In a small patrol vehicle a servo turns this arm, which moves two tie rods; 60 are needed a year. The datum is the servo's vertical axis, with y toward the tail. The arm is fixed to a steel hub 28.575 mm across on that axis. The tie rods' ball studs, M10 and 15 mm long, stand at x = ±20, y = -85 and enter from above. Two fixed pillars, 18.5 mm across, stand at x = ±35, y = 38 and pass through the arm's level. The arm must stop against them at 27 degrees each way, because the linkage goes over centre at about 38. The servo's peak is 60 Nm. Road spray reaches the arm.

Everything lies in one plane, so the arm is a single laser-cut plate of S355, 9.53 mm thick, welded to the hub. The hub's hole is 0.2 mm over size, so that the hub drops in.

A widening tongue runs forward to the two studs. Their holes are tapped M10, and the 15 mm stud still leaves room for a thin lock nut underneath.

The stops need no extra pieces. A cross-bar through the hub, 17.4 mm wide, has its rear edge just where it meets a pillar at 27 degrees. It reaches 60 mm to each side, past the contact at 48 mm. At peak torque the pillar pushes back with 60 / 0.0484 = 1.24 kN. At the edge of the 46.6 mm disc round the hub that bends the bar with 33 Nm, or 69 MPa, well within S355.

The plate is powder coated after welding, with plugs in the two tapped holes and in the hub's bore, since the coat would jam the studs and the servo's shaft.

The model, in CadQuery:

```python
"""Steering arm. At full lock its cross-bar meets a servo spacer, well before the linkage goes over centre."""

import math

import cadquery as cq

RAIL_X = 35
STEER_L = 85
STEER_T = 9.53
STEER_RANGE = 27
TIE_INNER_X = 20
STEER_HUB_D = 28.575
SERVO_FEET = (38, 110)
SERVO_SPACER_R = 9.25


def both_sides(points):
    """Points of the left half, then their mirror images in reverse order."""
    return [*points, *((-p[0], *p[1:]) for p in reversed(points))]


lock = math.radians(STEER_RANGE)
spacer_x = RAIL_X * math.cos(lock) + SERVO_FEET[0] * math.sin(lock)
spacer_y = SERVO_FEET[0] * math.cos(lock) - RAIL_X * math.sin(lock)
bar_length = 2 * round(spacer_x + 3)
bar_width = 2 * (spacer_y - SERVO_SPACER_R)

cross_bar = cq.Workplane("XY").slot2D(bar_length + bar_width, bar_width).extrude(STEER_T / 2, both=True)
hub = cq.Workplane("XY").circle(STEER_HUB_D / 2 + 9).extrude(STEER_T / 2, both=True)
arm = (
    cq.Workplane("XY")
    .polyline(both_sides([(TIE_INNER_X + 16, -STEER_L - 13), (14, 12)]))
    .close()
    .extrude(STEER_T / 2, both=True)
    .edges("|Z")
    .fillet(12)
)

result = (
    arm.union(hub)
    .union(cross_bar)
    .faces(">Z")
    .workplane(origin=(0, 0, 0))
    .pushPoints(both_sides([(TIE_INNER_X, -STEER_L)]))
    .hole(10)
    .faces(">Z")
    .workplane(origin=(0, 0, 0))
    .hole(STEER_HUB_D + 0.2)
)
```
